- Protects the back of a panel voltmeter, which sits in the side wall of a cart's load tub, from the crate beside it.
- Datum: the corner between that wall's inner face and a bulkhead across the tub.
- The meter's body is 45 mm long, 26 mm high and 16 mm deep inside the wall. Its middle is 31 mm from the bulkhead.
- Its lead leaves through the bulkhead, by a 10 mm hole 11 mm from the wall, at the meter's height.
- The crate's side runs 28 mm from the wall.
- The crate may push with 400 N.
- Wall and bulkhead are steel sheet, 2 mm and 1.5 mm thick. The guard is welded to both.
- The tub is open to rain. The meter is fitted and removed from outside.
- One per cart, 50 a year.

The crate leaves 28 mm, and the meter needs 16 mm plus room for its lead. A 24 mm deep cover keeps 4 mm free of the crate and 6.5 mm behind the meter.

It is a small box of 1.5 mm S235, 64 mm long and 40 mm high, with a face, two long sides and one end. The other end is open against the bulkhead, so the lead runs straight from the meter into its hole without leaving cover. Inside, about 9 mm remains past the meter's far end, for its clip, and 5 mm above and below it.

A push of 400 N, spread over the face, bends the 37 mm between the long sides with 400 x 37 / 8 = 1,850 N mm, or 82 MPa. The sides take it edge on, at 400 / (2 x 1.5 x 60) = 2 MPa.

Three bends with 2 mm inside radii form it from one laser-cut blank. The corners stay open, which keeps the bends apart and lets water out. Short MIG fillets join its free edges to the wall and the bulkhead, so it needs no flanges or screws.

The model, in build123d:

```python
"""Meter guard. The origin is on the outside of its face, at the closed end and at mid-height.

X runs to the bulkhead, at 64, Y points up, and Z runs to the tub's wall, at 24.
"""

from build123d import *

SHEET_T, THIN_T, BEND_R = 2, 1.5, 2
GUARD_L = 64
GUARD_H = 40
GUARD_DEPTH = 24
GUARD_PROFILE = [(0, GUARD_DEPTH), (0, 0), (GUARD_L, 0)]
GUARD_SECTION = [(-GUARD_H / 2, GUARD_DEPTH), (-GUARD_H / 2, 0), (GUARD_H / 2, 0), (GUARD_H / 2, GUARD_DEPTH)]


def folded(profile, thickness=SHEET_T, radius=BEND_R):
    """The section of a folded sheet that lies to the left of the profile."""
    points = [Vector(p) for p in profile]
    ways = [(b - a).normalized() for a, b in zip(points, points[1:])]
    lefts = [Vector(-way.Y, way.X) for way in ways]
    inner = [p + (a + b) * (thickness / (1 + a.dot(b))) for p, a, b in zip(points, lefts[:1] + lefts, lefts + lefts[-1:])]
    with BuildSketch() as section:
        with BuildLine():
            Polyline(points + inner[::-1], close=True)
        make_face()
        for under, over, a, b in zip(points[1:], inner[1:], ways, ways[1:]):
            outside, inside = (under, over) if a.cross(b).Z > 0 else (over, under)
            fillet(section.vertices().sort_by_distance(outside)[0], radius + thickness)
            fillet(section.vertices().sort_by_distance(inside)[0], radius)
    return section.sketch


def flat_span(profile, thickness, radius):
    """From where to where a tray's bottom is flat: up to each bend, or to a free end."""
    bottom = [k for k, (_, height) in enumerate(profile) if height == 0]
    return [profile[k][0] + way * (radius + thickness) * (0 < k < len(profile) - 1) for k, way in zip(bottom, (1, -1))]


profile = GUARD_PROFILE
section = GUARD_SECTION
thickness = THIN_T
radius = BEND_R

(x0, x1), (y0, y1) = flat_span(profile, thickness, radius), flat_span(section, thickness, radius)
with BuildPart() as tray:
    extrude(Plane.XZ.offset(-y0) * folded(profile, thickness, radius), amount=y1 - y0, dir=(0, 1, 0))
    extrude(Plane.YZ.offset(x0) * folded(section, thickness, radius), amount=x1 - x0, dir=(1, 0, 0))

result = tray.part
```
